Used dishes, up to 10 kg of them, ride in a lift-out bin in the top of a serving robot's drum. It stands on a flat deck, the datum for heights, inside a drum of 257.5 mm inside radius whose rim is 24 mm high at the rear and as far as 79° round each side, then climbs to 70 mm by 137°, with a radius of 400 mm at the foot of the climb; the bin's rim should match it. In front, two uprights have their faces 192 mm from the drum's axis, and the deck's turned-up lip, 188.5 mm from it, is 17 mm high. A skin on the uprights reaches down to 71.5 mm above the deck, its face 189 mm from the axis, and a soft strip under it seals on the bin's front rim; so the bin is tilted out rear first, by a finger ledge that is made apart and glued inside its rear wall. A soft seal on the drum bridges a gap of 1 to 4 mm to the bin. It meets food slops and daily wiping, and 120 are made a year.

A wide, shallow tub at 120 a year suits vacuum forming: 3 mm ABS in a hollow tool, so that the outside, which must fit the drum and its seal, is the accurate face.

- The round wall has 1.5° of draft. It stands 1.5 mm from the drum at the highest rim and about 2.7 mm at the lowest, within the seal's reach.
- The front wall leans by 6°. Level with the top of the deck's lip it is 2 mm clear, yet at the rim it comes right up to the uprights and wastes no room.
- The floor is flat and lies on the deck, so the deck carries the dishes on the way, and the sheet bears them only while the bin is lifted out.
- The floor's edge is rounded to 12 mm and the front corners to 20 mm. The sheet thins less there and a cloth reaches in.
- The rim is routed after forming to follow the drum's climb.

The part in build123d (millimetres):

```python
"""Bin. z = 0 is the floor under the robot; the deck that the bin stands on is at z = BIN_Z. +x is forward, and azimuths run from the rear."""

import functools
import math
from build123d import *

def sin(degrees):
    return math.sin(math.radians(degrees))


def cos(degrees):
    return math.cos(math.radians(degrees))


def tan(degrees):
    return math.tan(math.radians(degrees))


DRUM_R = 262.5
WHITE_WALL = 5
RIM_Z = 358
SHOULDER_Z = 404
RIM_RISE, RIM_BLEND = (79, 137), 400  # azimuths between which the rim climbs; radius at the foot of the climb
BIN_Z, BIN_WALL, BIN_DRAFT, BIN_ROUND, BIN_CORNER = 334, 3, 1.5, 12, 20
BIN_GAP = 1.5
BIN_FRONT_DRAFT = 6
GLUE = 0.1
FACE_X = 189
LINER_WALL = 3
DRUM_IN, DRUM_MID = DRUM_R - WHITE_WALL, DRUM_R - WHITE_WALL / 2
UPRIGHT_BACK = FACE_X + LINER_WALL


def on_drum(azimuth, z, radius=DRUM_R):
    """The plane that touches the drum there: z outward, y up."""
    return Plane((-radius * cos(azimuth), -radius * sin(azimuth), z), x_dir=(sin(azimuth), -cos(azimuth), 0), z_dir=(-cos(azimuth), -sin(azimuth), 0))


def sector(azimuth, arc, z, height, inner, outer):
    """A piece of a ring round the drum's axis."""
    with BuildPart() as ring:
        with BuildSketch(Plane.XZ.rotated((0, 0, 180 + azimuth - arc / 2))):
            with Locations((inner, z)):
                Rectangle(outer - inner, height, align=(Align.MIN, Align.CENTER))
        revolve(axis=Axis.Z, revolution_arc=arc)
    return ring.part


def radial(azimuth, curves):
    """A cutter whose sides run square through the drum's wall; curves are chains of (degrees from azimuth, z)."""
    ends = []
    for radius in (200, 270):
        place = on_drum(azimuth, 0, radius)
        ends.append(Wire([Edge.make_spline([place.from_local_coords((radius * tan(a), z)) for a, z in curve], parameters=list(range(len(curve)))) for curve in curves]))
    return Solid.make_loft(ends, ruled=True)


def unrolled(degrees):
    return math.radians(degrees) * DRUM_MID


def rim_line():
    """The rim's blend and climb on the unrolled drum: x runs round from the rear, y is up."""
    start, end = (unrolled(a) for a in RIM_RISE)
    with BuildLine() as line:
        FilletPolyline((start - 60, RIM_Z), (start, RIM_Z), (end, SHOULDER_Z), radius=RIM_BLEND)
    return line.edges().sort_by(Axis.X)[1:]


@functools.cache
def above_rim():
    """All that lies over the rim of drum and bin."""
    middle, top = sum(RIM_RISE) / 2, SHOULDER_Z + 20
    blend, climb = (sorted((p.X / unrolled(1) - middle, p.Y) for p in edge.positions([k / 8 for k in range(9)])) for edge in rim_line())
    corners = [climb[-1], (climb[-1][0], top), (blend[0][0], top), blend[0]]
    right = radial(middle, [blend, climb, *zip(corners, corners[1:])])
    return [right, right.mirror(Plane.XZ), sector(0, 2 * (middle + blend[0][0]), RIM_Z + 30, 60, 200, 290)]


def bin_body(inset, past=0):
    """The bin as a solid, or with inset the room in it."""
    with BuildPart() as body:
        floor, height = Plane.XY.offset(BIN_Z + inset), SHOULDER_Z - BIN_Z - inset
        with BuildSketch(floor):
            Circle(DRUM_IN - BIN_GAP - inset - height * tan(BIN_DRAFT))
            with Locations((UPRIGHT_BACK - GLUE - inset - height * tan(BIN_FRONT_DRAFT), 0)):
                Rectangle(DRUM_R, 2 * DRUM_R, align=(Align.MIN, Align.CENTER), mode=Mode.SUBTRACT)
        extrude(amount=height + past)
        draft(body.faces().filter_by(GeomType.CYLINDER), floor, -BIN_DRAFT)
        draft(body.faces().sort_by(Axis.X)[-1], floor, -BIN_FRONT_DRAFT)
        fillet(body.faces().sort_by(Axis.X)[-1].edges().sort_by(Axis.Z)[1:-1], BIN_CORNER - inset)
        fillet(body.edges().group_by(Axis.Z)[0], BIN_ROUND - inset)
    return body.part


with BuildPart() as tub:
    add(bin_body(0))
    add(bin_body(BIN_WALL, 5), mode=Mode.SUBTRACT)
    for cutter in above_rim():
        add(cutter, mode=Mode.SUBTRACT)

result = tub.part
```
